- Moves the air in a 92 mm server fan: at least 28 l/s, and 350 Pa with the outlet closed, at 9,000 rpm, clockwise seen from the outlet.
- Datum: fan's inlet face on the axis; z toward the outlet.
- Housing: bore radius 44.5 to 44.75 mm; fixed vanes and motor base start at z 27.2.
- Shaft: 4 mm, starting at z 3.3.
- Bearing: inner ring 5.6 mm outside, face at z 11; the rotor must bear on it. The fixed tube round it, 11 mm outside, ends at z 10.8 and should stop the rotor in a knock.
- Steel cup to be carried: 45 mm outside, 22 high, 1 mm wall, floor at z 3.5 with a 4 mm outside corner radius, 12 mm centre hole, three 3.3 mm holes at radius 18.5. The magnet in it starts at z 11.5.
- Must allow balancing in two planes.
- -10 to 70 °C, V-0; 100,000 a year.

At the 43.75 mm tip radius the speed is 41 m/s, and the spinning stress is of the order ρu² = 1,550 × 41² = 2.6 MPa. Plastic is ample, so I mould PBT with 30% glass, V-0, round the shaft.

Five blades each span 60° of their 72°, so none overlaps the next and a straight-pull tool can part along them. They are swept forward and steepen toward the trailing edge. The tip gap is at least 0.75 mm.

The hub's wall is about 1.9 mm thick. A short land, up to 0.05 mm tight on the radius, centres the steel cup; above it there is room for adhesive. Three posts pass through the cup's holes, key it and seat the magnet at z 11.5.

The central boss grips the shaft and bears on the inner ring at z 11. Its shoulder at z 10.2 leaves 0.6 mm to the tube, which it meets in a knock. Ten pockets at each end take balancing putty.

The model, in FreeCAD:

```python
"""Impeller."""

import FreeCAD as App
import Part
from FreeCAD import Vector
from math import cos, radians, sin

BEARING_BORE = 4
RING_D = 5.6
BEARING_Z = (11, 31.5)
SHAFT_D = BEARING_BORE - 0.004
SHAFT_Z = (3.3, 37.3)
YOKE_D = 45
YOKE_T = 1
YOKE_H = 22
YOKE_R = 3
KEY_R = 18.5
KEY_D = 3
MAGNET_H = 14
HUB_R, HUB_Z, HUB_FLOOR = 24.3, (1, 26), 3.5
POCKETS, NOSE_POCKET, RIM_POCKET = 10, (19.3, 21.2, 1.3), (22.5, 23.7, -2.5)  # radius from, to, depth
BLADES, TIP_R, BLADE_SPAN, BLADE_SWEEP, BLADE_Z, BLADE_RISE = 5, 43.75, 60, 14, (5.5, 3.5), 18


def polar(radius, angle, z=0):
    return Vector(radius * cos(radians(angle)), radius * sin(radians(angle)), z)


def turned(profile):
    """Sketch a profile of (radius, z) and revolve it."""
    points = [Vector(r, 0, z) for r, z in profile]
    face = Part.Face(Part.makePolygon(points + points[:1]))
    return face.revolve(Vector(0, 0, 0), Vector(0, 0, 1), 360)


def around(shape, count):
    """Copies of a shape, evenly spaced about the axis."""
    return [shape.rotated(Vector(0, 0, 0), Vector(0, 0, 1), 360 / count * i) for i in range(count)]


def blade(over=False):
    """The blades, swept forward and steeper toward their trailing edges, or the room over them. They turn clockwise seen from the outlet."""
    up = Vector(0, 0, 1)
    sections = []
    for k in range(7):
        s = 1.01 * k / 6 - 0.005 if over else k / 6
        rise, belly = BLADE_RISE * (0.7 * s + 0.3 * s * s), 4 * s * (1 - s)
        root = polar(HUB_R - 0.8, BLADE_SPAN * s, BLADE_Z[0] + rise)
        tip = polar(TIP_R, BLADE_SPAN * s - BLADE_SWEEP, BLADE_Z[1] + rise)
        if over:
            out = (tip - root).normalize()
            lean, tip = up + up.cross(out) * (0.06 * (2 * s - 1)), tip + out * 2
            corners = [root, tip, tip + lean * (HUB_Z[1] + 1 - tip.z) + out * 1.5, root + lean * (HUB_Z[1] + 1 - root.z)]
        else:
            thick, thin = up * (0.7 + 0.8 * belly), up * (0.55 + 0.4 * belly)
            corners = [root - thick, tip - thin, tip + thin, root + thick]
        sections.append(Part.makePolygon(corners + corners[:1]))
    solid = Part.makeLoft(sections, True, False, False, 8)
    return around(solid, BLADES)


def pockets(mouth, inside, outside, depth):
    """A ring of pockets between ribs."""
    rib = Part.makeBox(6, 1.2, 2 * abs(depth), Vector(inside - 3, -0.6, mouth - abs(depth)))
    return turned(
        [(inside, mouth), (outside, mouth), (outside - 0.1, mouth + depth), (inside + 0.1, mouth + depth)]
    ).cut(around(rib, POCKETS))


(z0, z1), seat, land = HUB_Z, YOKE_D / 2 - 0.05, HUB_FLOOR + YOKE_R + YOKE_T

# over each blade, the hub keeps the outlet side's draft
drafted = turned([(0, z0), (HUB_R + 0.95, z0), (HUB_R + 0.5, z1), (0, z1)])
drafted = drafted.rotated(Vector(0, 0, 0), Vector(0, 0, 1), -6)  # seam in the gap between two blades
steps = [drafted.common(room) for room in blade(over=True)]

hub = turned([(0, z0), (HUB_R, z0), (HUB_R + 0.45, z1), (0, z1)])
nose_edge = min(hub.Edges, key=lambda edge: edge.CenterOfMass.z)
part = hub.makeFillet(3, [nose_edge]).fuse(steps).fuse(blade()).removeSplitter()

# The yoke is centred by a tight land and bonded above it. The boss holds the shaft, bears on the inner ring, and meets the tube's end in a knock
nose = BEARING_Z[0]
part = part.cut(
    turned([
        (0, z1), (seat + 0.33, z1), (seat + 0.12, land + 3), (seat + 0.04, land + 2.7), (seat, land - 0.2), (seat - 0.2, HUB_FLOOR + 1.9),
        (seat - 2.3, HUB_FLOOR), (5.3, HUB_FLOOR), (5.1, nose - 0.8), (RING_D / 2, nose - 0.8), (RING_D / 2, nose), (SHAFT_D / 2, nose),
        (SHAFT_D / 2, SHAFT_Z[0]), (0, SHAFT_Z[0]),
    ])
)

# Three posts key the yoke and seat the magnet
post = Part.makeCone(KEY_D / 2, KEY_D / 2 - 0.1, YOKE_H - MAGNET_H, Vector(KEY_R, 0, HUB_FLOOR))
part = part.fuse(around(post, 3))

# Pockets for balancing putty in two planes
result = part.cut(pockets(z0, *NOSE_POCKET)).cut(pockets(z1, *RIM_POCKET))
Part.show(result)
```
